- Sits on a rolled ball screw. It gives the screw's bearings a shoulder and carries the disc of a holding brake.
- Datum: the end of the screw's 8 mm thread, x = 0; mm.
- Screw: seat 6.2 r5 from x = 0 to 11.8, then a taper down to a 6 mm journal. Nothing on the screw is larger than its thread.
- Bearing: inner ring with a 6 mm bore, its face at x = 13.3. A locknut beyond it clamps ring and collar against the thread's end with about 1,250 N.
- Brake disc: x 0.5 to 10.5, bore 9.54 with one flat 4.27 from the axis. It must slide freely.
- Loads: 0.4 Nm from the brake, 590 N of thrust.
- Indoors; no copper, zinc or nickel alloys. 2,000 a year.

The thread's end, the bearing's face and the disc's bore set the outline: 13.3 mm long and 9.5 mm across, with a flat 4.25 mm from the axis.

The wall under that flat is only 1.15 mm and is stretched by a press fit, so I use tempered 42CrMo4. Outside, bore and bearing face are turned in one chucking, so they run true to each other; the flat is milled afterwards.

The bore is 6.2 H6. At the loosest fit I estimate 55 MPa over 11.5 mm of length. With a friction of 0.1 that holds 55 × π × 6.2 × 11.5 × 0.1 × 3.1 mm = 3.8 Nm, far above the brake's 0.4 Nm.

The press fit also swells the collar. At the tightest fit, 0.025 mm, the outside grows by 0.025 × 6.2 / 9.5 = 0.016 mm, and the disc has only 0.04 mm of play. So before pressing the outside must be 9.5 h8, and the flat 4.25 +0/−0.03 mm from the axis. About 0.02 mm of play then remains, and the disc slides.

A 0.5 mm chamfer at the bearing end brings the face in to a radius of 4.25 mm, level with the flat. So the collar meets the inner ring on a full circle, and the flat leaves no gap in it.

The part in CadQuery (millimetres):

```python
"""Thrust collar. Pressed on the ball screw, with z = 0 against the thread's end, and clamped there by the locknut. Its flat drives the brake's disc, and its far face bears on the inner ring all round."""

import cadquery as cq

PLATE_X = 55
PLATE_T = 6
PLATE_FACE = PLATE_X + PLATE_T
FIXED_BEARING = (6, 17, 6)
BEARING_FACE = PLATE_FACE + 0.3  # the far end of the screw's two bearings; like SEAT_X, the thread's end, it is measured from the product's middle
BEARING_X = BEARING_FACE - 2 * FIXED_BEARING[2]
SEAT_X, BRAKE_SEAT_D, BRAKE_FLAT = 36, 9.5, 4.25  # the thrust collar: the brake's seat, and the bearings' shoulder
THRUST_LENGTH, THRUST_EDGE = BEARING_X - SEAT_X, 0.5
THRUST_BORE = 6.2
LEAD_IN = 0.3

collar = (
    cq.Workplane("XY")
    .circle(BRAKE_SEAT_D / 2)
    .extrude(THRUST_LENGTH)
    .faces(">Z")
    .edges()
    .chamfer(THRUST_EDGE)
    .faces(">Z")
    .workplane(origin=(0, 0, 0))
    .hole(THRUST_BORE)
    .faces("<Z")
    .edges(cq.selectors.RadiusNthSelector(0))
    .chamfer(LEAD_IN)
)
flat = (
    cq.Workplane("XY")
    .box(BRAKE_SEAT_D, BRAKE_SEAT_D, THRUST_LENGTH, centered=(False, True, False))
    .translate((BRAKE_FLAT, 0, 0))
)

result = collar.cut(flat)
```
